Design the frame for a small solenoid that trips a breaker on earth leakage. It leads the magnetic flux round the outside of the coil, from the fixed core at one end to the sliding armature at the other.

Sideways positions are from the coil's axis.

- Bobbin: 14 mm long, flanges 10 mm across, 4.8 mm bore.
- Armature: 4.5 mm across, guided by the bobbin's bore. It must slide through the frame without touching it.
- Armature's spring: 6 mm inside, 6.8 mm outside, bears on the frame round the armature.
- Fixed core: knurled, 4.83 mm across, to be pressed into the frame from outside.
- Pocket in the case: 16.6 mm along the axis and 10.1 mm wide. Its floor is 6.9 mm from the axis, and a holding rib is 5.05 mm away on the opposite side.
- Load: an estimated 19 N between core and armature, in pulses that last only until the breaker opens.
- 500,000 a year.

A U of one steel strip takes the flux round the coil with no joint in it. Because the coil is on only briefly, solid steel will do and laminations aren't needed. DC01 strip 1.21 mm thick is pierced, cut off and bent in a press, then zinc plated.

The legs stand 14.1 mm apart, which gives the bobbin 0.1 mm of play, and the frame measures 16.5 mm outside, within the pocket. Its 10 mm width fits the pocket too. The inside of the back lies 5.65 mm from the axis, so the 0.65 mm bends begin level with the flanges' edge.

The two holes differ. The core's is 4.8 mm, slightly tight on its 4.83 mm shank. The armature's is 5.1 mm. In its bobbin the armature can shift 0.15 mm sideways, or 0.22 mm at this hole when it also tilts, which still leaves 0.08 mm to the steel. If they touched, the magnetic side pull would make it drag. The spring's 6 mm bore is wider than this hole, so the spring bears on the steel round it.

The part in CadQuery (millimetres):

```python
"""Trip frame. Closes the iron circuit from the fixed core round the coil to the armature"""

import cadquery as cq

BOBBIN_Y = -33.7
BOBBIN_L = 14
BOBBIN_D = 10
ARMATURE_D = 4.5
BOBBIN_BORE, FRAME_T, FRAME_R = ARMATURE_D + 0.3, 1.21, 0.65
FRAME_Y, FRAME_HOLES = (BOBBIN_Y - FRAME_T, BOBBIN_Y + BOBBIN_L + FRAME_T + 0.1), (BOBBIN_BORE + 0.3, BOBBIN_BORE)
FRAME_LEGS, FRAME_BACK = (FRAME_Y[0] + FRAME_T / 2, FRAME_Y[1] - FRAME_T / 2), -(BOBBIN_D + FRAME_T) / 2 - FRAME_R


def block(y0, y1, z0, r):
    """A block as wide as the frame, up to its open end, with the two edges at the back rounded."""
    return (
        cq.Workplane("XY", origin=(0, y0, z0))
        .box(BOBBIN_D, y1 - y0, BOBBIN_D / 2 - z0, centered=(True, False, False))
        .edges("|X and <Z")
        .fillet(r)
    )


outside = block(FRAME_Y[0], FRAME_Y[1], FRAME_BACK - FRAME_T / 2, FRAME_R + FRAME_T)
inside = block(FRAME_Y[0] + FRAME_T, FRAME_Y[1] - FRAME_T, FRAME_BACK + FRAME_T / 2, FRAME_R)
frame = outside.cut(inside)

for y, d in zip(FRAME_LEGS, FRAME_HOLES):
    frame = frame.cut(cq.Workplane("XZ", origin=(0, y, 0)).circle(d / 2).extrude(FRAME_T, both=True))

result = frame
```
